- Passes vacuum from a fixed hose into a turning tool hub on a robot's wrist. Datum: wrist centre, z up.
- Hub: 40 mm across, turns 360 degrees each way; its radial vacuum hole is at z -71.7. A tool plate turns with it, top face at z -79.
- Two shaft seals, 40 x 47 x 4 mm, one on each side of that hole.
- Fixed housing above: 60 mm across, face at z -56, with a 47 mm nose 3.3 mm long. Three M2.5 threads on a 53.5 circle, at 0, 120 and 240 degrees.
- Six M2.5 screw heads stand on that face, on a 55 circle, midway between multiples of 60 degrees.
- Hose fitting: M5, facing sideways at 90 degrees, seat 11 mm across.
- 0.6 bar of vacuum; seal drag 0.2 N m. 1,000 a year.

The collar is a ring with a seal at each end and a chamber between. I turn it from 6061-T6, 60 mm outside to match the housing and 22.4 mm high, which leaves 0.6 mm above the turning plate.

Both seal seats are 47 mm. The upper one runs on to the housing's nose, so the same bore centres the collar. Between the seals the bore is 43 mm, which gives the air a 1.5 mm gap round the hub at any angle.

Six milled pockets, 4.5 mm deep, clear the housing's screw heads and leave six feet. Three feet take the long M2.5 screws. The ring is only 6.5 mm thick there, so the counterbores are 4.9 mm, with 0.8 mm of wall on each side, and the holes a close 2.7 mm to keep the heads centred.

The M5 port has a spot-faced seat at 90 degrees and a 3 mm hole into the chamber. The collar is painted.

The model, in build123d:

```python
"""Swivel collar."""

import math
from collections import namedtuple
from build123d import *

WRIST = 65
UP = (0, 0, 1)
DOWN = (0, 0, -1)
FAR = (0, 1, 0)
REAR = (1, 0, 0)
SIDES = (-1, 1)
LEAD_IN = 0.5
REAM_ROOM = 0.6
PITCH = {2.5: 0.45, 3: 0.5, 4: 0.7, 5: 0.8, 6: 1, 8: 1.25}
KEYS = {5: (2, 1.2, 1), 8: (2, 1.2, 1), 12: (4, 2.5, 1.8), 14: (5, 3, 2.3)}  # DIN 6885, by shaft: side, depth in the shaft, depth in the hub
FLAT = 0.5  # depth of a shaft's flat
SWIVEL_SEAL = (40, 47, 4)


def polar(r, angle, centre=(0, 0)):
    return centre[0] + r * math.cos(math.radians(angle)), centre[1] + r * math.sin(math.radians(angle))


def circle_of(n, pcd, centre=(0, 0), start=None):
    """A bolt circle; by default it straddles the first axis."""
    return [polar(pcd / 2, (180 / n if start is None else start) + k * 360 / n, centre) for k in range(n)]


AIR_THREAD = 5
BARREL = 60
BARREL_END = -56
BARREL_PCD = 55
TOOL_HUB_TOP = -60.5
TOOL_TOP = -79
SWIVEL_SCREWS, SWIVEL_SUNK, SWIVEL_GAP = circle_of(3, 53.5, start=0), 2.7, 0.6
SWIVEL_HOLE, SWIVEL_COUNTERBORE = 2.7, 4.9  # ISO 273 fine for M2.5, so the shank keeps the head clear; 0.8 of wall stays on each side
Holes = namedtuple("Holes", "kind at out d depth name")  # kind: drill, ream, tap, pocket, or fit (bored, with a lead-in)


def at_z(z, spots):
    return [(x, y, z) for x, y, *_ in spots]


def facing(at, out, x=None):
    return Location(Plane(origin=at, z_dir=out, x_dir=x or (FAR if abs(out[0]) > 0.9 else REAR)))


def sink(table):
    """Cuts a table of holes into the piece that is being built."""
    hanging = (Align.CENTER, Align.CENTER, Align.MAX)
    for h in table:
        with Locations(*[facing(p, h.out) for p in h.at]):
            Cylinder(h.d / 2, h.depth, align=hanging, mode=Mode.SUBTRACT)
            if h.kind == "tap":
                Cylinder((h.d - PITCH[h.d]) / 2, h.depth + 2 * PITCH[h.d], align=hanging, mode=Mode.SUBTRACT)
            if h.kind == "ream":
                Cylinder(h.d / 2 - 0.1, h.depth + REAM_ROOM, align=hanging, mode=Mode.SUBTRACT)
            if h.kind == "fit":
                Cone(h.d / 2 - LEAD_IN, h.d / 2 + LEAD_IN, 2 * LEAD_IN, align=hanging, mode=Mode.SUBTRACT)


def prism(sketch, start, end, draft=0, plane=Plane.XY):
    """The sketch drawn from one height over the plane to another, narrowing by the draft."""
    face = sketch.faces()[0]
    solid = extrude(face if face.normal_at().Z > 0 else -face, abs(end - start), taper=draft, mode=Mode.PRIVATE).solid()
    return plane.offset(start).location * (solid if end > start else solid.mirror(Plane.XY))


def along(sketch, x0, x1, draft=0):
    """A cross section (y, z), drawn from x0 to x1."""
    return prism(sketch, x0, x1, draft, Plane.YZ)


def outline(points, inset=0, corner=0):
    with BuildSketch() as s:
        turn = sum(a[0] * b[1] - a[1] * b[0] for a, b in zip(points, [*points[1:], points[0]]))
        Polygon(*(points if turn > 0 else points[::-1]), align=None)
        if inset:
            offset(amount=-inset, kind=Kind.INTERSECTION)
        if corner:
            fillet(s.vertices(), corner)
    return s.sketch


def window(a0, a1, b0, b1, corner=0):
    return outline([(a0, b0), (a1, b0), (a1, b1), (a0, b1)], corner=corner)


def disc(r, centre=(0, 0)):
    with BuildSketch() as s:
        with Locations(centre[:2]):
            Circle(r)
    return s.sketch


def tongue(spot, width, length=20):
    """A round-ended strip from (x, y) outward at an angle."""
    with BuildSketch() as s:
        with Locations(polar(length / 2, spot[2], spot)):
            SlotCenterToCenter(length, width, rotation=spot[2])
    return s.sketch


def turned(profile):
    """Revolves a half section of (diameter, z) corners."""
    revolve(Plane.XZ * outline([(d / 2, z) for d, z in profile]), Axis.Z)


def broken(profile, edge=0.3):
    """The section with a chamfer on each outside corner."""
    points = [Vector(d / 2, z) for d, z in profile]
    turn = sum(a.cross(b).Z for a, b in zip(points, points[1:] + points[:1]))
    out = []
    for a, b, c in zip(points[-1:] + points, points, points[1:] + points[:1]):
        size = min(edge, 0.4 * (b - a).length, 0.4 * (c - b).length)
        square = abs((b - a).dot(c - b)) < 1e-9
        out += [b + (a - b).normalized() * size, b + (c - b).normalized() * size] if b.X and square and size > 0.05 and (b - a).cross(c - b).Z * turn > 0 else [b]
    return [(round(2 * v.X, 3), round(v.Y, 3)) for v in out]


def stepped(outside, inside=(), edge=0.3):
    """A section from steps z, diameter, z, diameter, ... z, both running the same way."""
    corners = lambda steps: [(steps[k], steps[k + end]) for k in range(1, len(steps), 2) for end in SIDES]
    return broken(corners(outside) + corners(inside or (outside[0], 0, outside[-1]))[::-1], edge)


def ring_groove(root, top, length, outward=3):
    add(prism(disc(root / 2 + outward) - disc(root / 2), top - length, top), mode=Mode.SUBTRACT)


def shaft_flat(d, low, high, mode=Mode.SUBTRACT):
    add(prism(window(d / 2 - FLAT, d / 2 + 0.2, -d / 2, d / 2), low, high), mode=mode)


def shaft_keyway(d, start, end):
    side, depth, _ = KEYS[d]
    add(along(tongue((0, start, math.copysign(90, end - start)), side, abs(end - start)), d / 2 - depth, d / 2), mode=Mode.SUBTRACT)


SWIVEL_LOW = TOOL_TOP + SWIVEL_GAP
SWIVEL_LAND = (SWIVEL_LOW + SWIVEL_SEAL[2], -WRIST - SWIVEL_SEAL[2])
VACUUM_Z = sum(SWIVEL_LAND) / 2
PORT_FACE = BARREL / 2 - 0.5
SWIVEL_CHAMBER = 43
SWIVEL_COLLAR = stepped((SWIVEL_LOW, BARREL, BARREL_END), (SWIVEL_LOW, SWIVEL_SEAL[1], SWIVEL_LAND[0], SWIVEL_CHAMBER, SWIVEL_LAND[1], SWIVEL_SEAL[1], BARREL_END))
SWIVEL_COLLAR_HOLES = [
    Holes("pocket", at_z(BARREL_END, circle_of(6, BARREL_PCD)), UP, 21, BARREL_END - TOOL_HUB_TOP, "gaps between the feet"),
    Holes("pocket", at_z(SWIVEL_LOW, SWIVEL_SCREWS), DOWN, SWIVEL_COUNTERBORE, SWIVEL_SUNK, "screw heads"),
    Holes("drill", at_z(SWIVEL_LOW, SWIVEL_SCREWS), DOWN, SWIVEL_HOLE, BARREL_END - SWIVEL_LOW, "screws"),
    Holes("pocket", [(0, BARREL / 2, VACUUM_Z)], FAR, 11.5, BARREL / 2 - PORT_FACE, "port face"),
    Holes("tap", [(0, PORT_FACE, VACUUM_Z)], FAR, AIR_THREAD, 5, "port"),
    Holes("drill", [(0, PORT_FACE, VACUUM_Z)], FAR, 3, PORT_FACE - SWIVEL_SEAL[0] / 2, "port"),
]
section = SWIVEL_COLLAR
holes = SWIVEL_COLLAR_HOLES
flats = ()
grooves = ()
keyway = None

with BuildPart() as p:
    turned([c for k, c in enumerate(section) if c[0] or section[k - 1][0] or section[(k + 1) % len(section)][0]])
    sink(holes)
    for d, low, high in flats:
        shaft_flat(d, low, high)
    for groove in grooves:
        ring_groove(*groove)
    if keyway:
        shaft_keyway(*keyway)

result = p.part
```
